The float lies on top of a small ROV that dives to 120 m. Datum: x from the centreline, y aft, z up from its underside.

- Net lift: at least 3.5 kg.
- Side frames at x = ±135 mm, top at z = 65, held by bonded M5 bushes, 12 x 30 mm, at y = -77 and 167, z = 38. Each may take 250 N.
- Their bow is an arc of 138.5 mm radius about y = -77, z = -73.5.
- A vertical thruster duct, 71 mm across, stands at y = 35 from z = 16 to 50 and draws water from below.
- The hull hangs on M6 screws at x = ±15, y = -70 and 205, in 12 mm sleeves. On each pair lie a 10 mm bar and 64 mm ballast discs, 5 mm thick: two in front, four behind, all below deck. An M6 screw midway between each pair clamps the discs to the bar, and its tip reaches up to 20 mm below the bar.
- Sonar on deck at y = 118: four 8 mm sleeves on a 56 mm circle, the first at 55° from the x axis towards y.
- A 5 mm cable rises into the thruster's well.
- One person lifts the vehicle by it, with both hands. 60 a year.

I rout the float from a block of rigid closed-cell foam of 200 kg/m³ and paint it. No mould is needed, and apart from the four bush holes in its sides every opening is a plain cut from above or below. The block is 270 x 419 x 64 mm, and its nose follows the frames' bow. About 4.9 litres remain after all cuts, which lift 4.9 x 0.8 = 3.9 kg.

The well is 72 mm across, 0.5 mm clear of the duct all round. Its lower lip is rounded to 8 mm, because the water turns in there. A slot beside it, closed 4 mm under the deck, leads the cable up past the duct.

The ballast pockets are 66 mm wide. They are 20 and 30 mm deep: the bar plus two discs, and the bar plus four.

Two slots of 188 x 42 mm go right through as hand holds, with 8 mm lips at the deck. The underside is relieved 26 mm deep on both sides. Each relief opens into a hand hold, so no air stays trapped. The vehicle balances near the middle of the well, so the hands take hold beside it, ahead of the reliefs, and the fingers hook under the float's underside. The hand holds' lower edges are rounded to 8 mm too, there and in the reliefs, where a hand may hold further aft: lips at the deck alone would leave square the edges that the fingers pull on.

The part in build123d (millimetres):

```python
"""Float. Heights are the vehicle's: the underside, z = 0 in the brief, lies at z = 212 here."""

from collections import namedtuple
from math import acos, asin, cos, degrees, radians, sin, tan
from build123d import *

UP = (Align.CENTER, Align.CENTER, Align.MIN)
X = Vector(1, 0, 0)
Z = Vector(0, 0, 1)
Bore = namedtuple("Bore", "at along d depth tap tap_depth sink ream flat pitch", defaults=(0, 0, 0, False, False, 0))


def R(radius):
    return -radius


def polar(radius, angle, z=0):
    return Vector(radius * cos(radians(angle)), radius * sin(radians(angle)), z)


def drilled(at, along, d, deep, **more):
    return Bore(Vector(at), along, d, deep, **more)


FRAME_X = 135
FRAME_H = 277
BOW_Y = -77
BOW_R = FRAME_H / 2
FLOAT_SCREWS = [(167, 250), (-77, 250)]
WELL_Y = 35
WELL_D = 72
WELL_MOUTH = 8
FLOAT_Z, FLOAT_TAIL, NOSE_R, TAIL_R = (212, 276), 255, 22, (8, 18)
POCKET_Y, POCKET_D, SLEEVE_L = (-70, 205), 66, (44, 34)
POCKET_FLOORS = [Vector(0, y, FLOAT_Z[0] + length) for y, length in zip(POCKET_Y, SLEEVE_L)]
HANGER_X = 15
RELIEF, RELIEF_DEEP = [(x, y, R(16)) for x, y in ((40, 70), (123, 70), (123, 237), (40, 237))], 26  # under each side, vented by the hand hold
GRIP_X, GRIP_Y, GRIP_L, GRIP_W, GRIP_LIP, HOLE_LIP = 84, 63, 188, 42, 8, 2  # hand holds; lips of the openings
SONAR_Y, SONAR_TURN, SONAR_SLEEVE_D, SONAR_BOLTS = 118, 10, 8, [polar(28, 45 + 90 * k) for k in range(4)]
CABLE_WAY, CABLE_WAY_W, CABLE_WAY_TOP = ((-23, 19), (-51, 0)), 18, 272  # from the well to the underside
INSERT_D = 12
INSERT_L = 30
FLOAT_HOLES = [*[drilled((s * FRAME_X, y, z), -s * X, INSERT_D, INSERT_L + 1) for s in (-1, 1) for y, z in FLOAT_SCREWS],
               *[drilled((s * HANGER_X, y, FLOAT_Z[0]), Z, INSERT_D if s else 8, 50) for y in POCKET_Y for s in (-1, 0, 1)],
               *[drilled(p.rotate(Axis.Z, SONAR_TURN) + (0, SONAR_Y, FLOAT_Z[1]), -Z, SONAR_SLEEVE_D + 0.2, 65) for p in SONAR_BOLTS]]


def outline(corners, across=1):
    """A closed sketch through the corners, with their chamfers and rounds."""
    points = [Vector(c[0] * across, c[1]) for c in corners]
    ends = []
    for k, (point, corner) in enumerate(zip(points, corners)):
        size = corner[2] if len(corner) > 2 else 0
        back, ahead = (points[k - 1] - point).normalized(), (points[(k + 1) % len(points)] - point).normalized()
        run = size if size >= 0 else -size / tan(acos(back.dot(ahead)) / 2)
        ends.append((point + back * run, point + ahead * run, size, back))
    with BuildSketch() as sketch:
        with BuildLine():
            for k, (start, end, size, back) in enumerate(ends):
                if (start - ends[k - 1][1]).length > 1e-6:
                    Line(ends[k - 1][1], start)
                if size > 0:
                    Line(start, end)
                elif size < 0:
                    TangentArc(start, end, tangent=-back)
        make_face()
    return sketch.sketch


def drill_shape(bore):
    mouth = bore.tap or bore.d
    corners = [(0, -0.5), (bore.sink or mouth, -0.5)]
    if bore.sink:
        corners += [(bore.sink, 0), (mouth, (bore.sink - mouth) / 2)]
    if bore.tap:
        corners += [(bore.tap, bore.tap_depth), (bore.d, bore.tap_depth)]
    with BuildPart() as hole:
        with BuildSketch(Plane.XZ):
            add(outline([*corners, (bore.d, bore.depth), (0, bore.depth + (0 if bore.flat else 0.3 * bore.d))], 0.5))
        revolve(axis=Axis.Z)
    return hole.part


def holes(bores):
    """Drills, taps and countersinks the part that is being built."""
    add([Plane(bore.at, z_dir=bore.along) * drill_shape(bore) for bore in bores], mode=Mode.SUBTRACT)


def corners_near(sketch, points):
    return [min(sketch.vertices(), key=lambda v: (Vector(v) - Vector(p)).length) for p in points]


def float_section():
    """The float from the side: its nose follows the frames' bow and turns under."""
    low, high = FLOAT_Z
    crown = high - BOW_R
    slope = 180 - degrees(asin((low + NOSE_R - BOW_R) / (crown - NOSE_R)))
    turn, chin = polar(crown, slope) + (BOW_Y, BOW_R), Vector(BOW_Y + polar(crown - NOSE_R, slope).X, low)
    with BuildSketch() as section:
        with BuildLine():
            Polyline(chin, (FLOAT_TAIL, low), (FLOAT_TAIL, high), (BOW_Y, high))
            TangentArc((BOW_Y, high), turn, tangent=-X)
            TangentArc(chin, turn, tangent=-X)
        make_face()
        for z, radius in zip(FLOAT_Z, TAIL_R):
            fillet(corners_near(section, [(FLOAT_TAIL, z)]), radius)
    return section.sketch


def relief_cut(side):
    """The relief under one side, with a round for the fingers where it opens into the hand hold."""
    with BuildPart() as cut:
        with Locations((side * GRIP_X, GRIP_Y, FLOAT_Z[0])):
            Box(FRAME_H, 2 * FRAME_H, RELIEF_DEEP, align=UP)
        with BuildSketch(Plane.XY.offset(FLOAT_Z[0] + RELIEF_DEEP)):
            with Locations((side * GRIP_X, GRIP_Y)):
                SlotOverall(GRIP_L - 0.1, GRIP_W - 0.1, rotation=90)  # just inside the hand hold, so the round cuts its wall cleanly
        extrude(amount=2 * GRIP_LIP)
        fillet(cut.faces().filter_by(Axis.Z).sort_by(Axis.Z)[1].inner_wires()[0].edges(), GRIP_LIP)
        with BuildSketch(Plane.XY.offset(FLOAT_Z[0])):
            add(outline(RELIEF, side))
        extrude(amount=FLOAT_Z[1] - FLOAT_Z[0], dir=Z, mode=Mode.INTERSECT)
    return cut.part


with BuildPart() as block:
    extrude(Plane.YZ * float_section(), FRAME_X, both=True)
    deck = Plane.XY.offset(FLOAT_Z[1])
    with BuildSketch(deck):
        with Locations((-GRIP_X, GRIP_Y), (GRIP_X, GRIP_Y)):
            SlotOverall(GRIP_L, GRIP_W, rotation=90)
    extrude(amount=FLOAT_Z[0] - FLOAT_Z[1], mode=Mode.SUBTRACT)
    lips = block.edges(Select.LAST).group_by(Axis.Z)
    fillet([*lips[0], *lips[-1]], GRIP_LIP)  # the fingers pull on the lower ones
    with Locations((0, WELL_Y, FLOAT_Z[1])):
        Hole(WELL_D / 2)
    mouth, lip = block.edges(Select.LAST).filter_by(GeomType.CIRCLE).sort_by(Axis.Z)
    fillet(lip, HOLE_LIP)
    fillet(mouth, WELL_MOUTH)
    with Locations(*POCKET_FLOORS):
        Cylinder(POCKET_D / 2, FLOAT_Z[1] - FLOAT_Z[0], align=UP, mode=Mode.SUBTRACT)
    add([relief_cut(side) for side in (-1, 1)], mode=Mode.SUBTRACT)
    with BuildSketch(Plane.XY.offset(FLOAT_Z[0])):
        SlotCenterPoint((Vector(CABLE_WAY[0]) + CABLE_WAY[1]) / 2, CABLE_WAY[1], CABLE_WAY_W)
    extrude(amount=CABLE_WAY_TOP - FLOAT_Z[0], mode=Mode.SUBTRACT)
    holes(FLOAT_HOLES)

result = block.part
```
